A mulching rotor turns at 2,350 rpm and is balanced in two planes, one inside each end of its tube. We need weights for this. The balancing firm finds how much is missing, anywhere from nothing to 120 kg mm in a plane, and at any angle. It should be able to correct all of it with the same pieces and without drilling.

The tube's bore is 200 mm. In each end there is a free ring of space, 53 mm long, between a welded disc and a fixed guard ring. Keep clear of the disc's weld. In the middle stands a bearing housing of 130 mm diameter, which doesn't turn. Chips and wire may get in, and nothing may come loose. Two weights for each plane make 240 a year.

Two equal weights in a plane can correct any amount. Set opposite each other they cancel, and turned together they add up. So I size one weight and leave the angle to the balancer.

It is a ring segment of 80°, from 70 to 100 mm radius and 40 mm long. It weighs 1.12 kg with its centre at 79 mm, which is 88 kg mm. Side by side, two of them give 2 × 88 × cos 40° = 135 kg mm, above the 120 asked for.

The outer face fits the tube's bore. At speed the weight pulls outward with 5.4 kN, and the tube takes this, so the weld only keeps it in place. The inner face clears the fixed housing by 5 mm. The length leaves 13 mm for the disc's weld and the guard ring.

I turn a ring from S355, which welds well, and saw it up. One ring gives the four weights of a rotor.

The part in CadQuery (millimetres):

```python
"""Balance weight. The toothed rotor is balanced in two planes to ISO 21940 G16. Each end of the tube has two weights of 88 kg mm, of which one is drawn here;
turned toward each other before they are welded, they take out up to 135 kg mm a plane, as much as a bore 0.7 off centre makes."""

import cadquery as cq

ROTOR_TUBE = (220, 10)
WEIGHT = (70, ROTOR_TUBE[0] / 2 - ROTOR_TUBE[1], 80)
WEIGHT_T = 40

inner, outer, angle = WEIGHT
result = (
    cq.Workplane("XZ")
    .polyline([(inner, 0), (outer, 0), (outer, WEIGHT_T), (inner, WEIGHT_T)])
    .close()
    .revolve(angle, (0, 0, 0), (0, 1, 0))
)
```
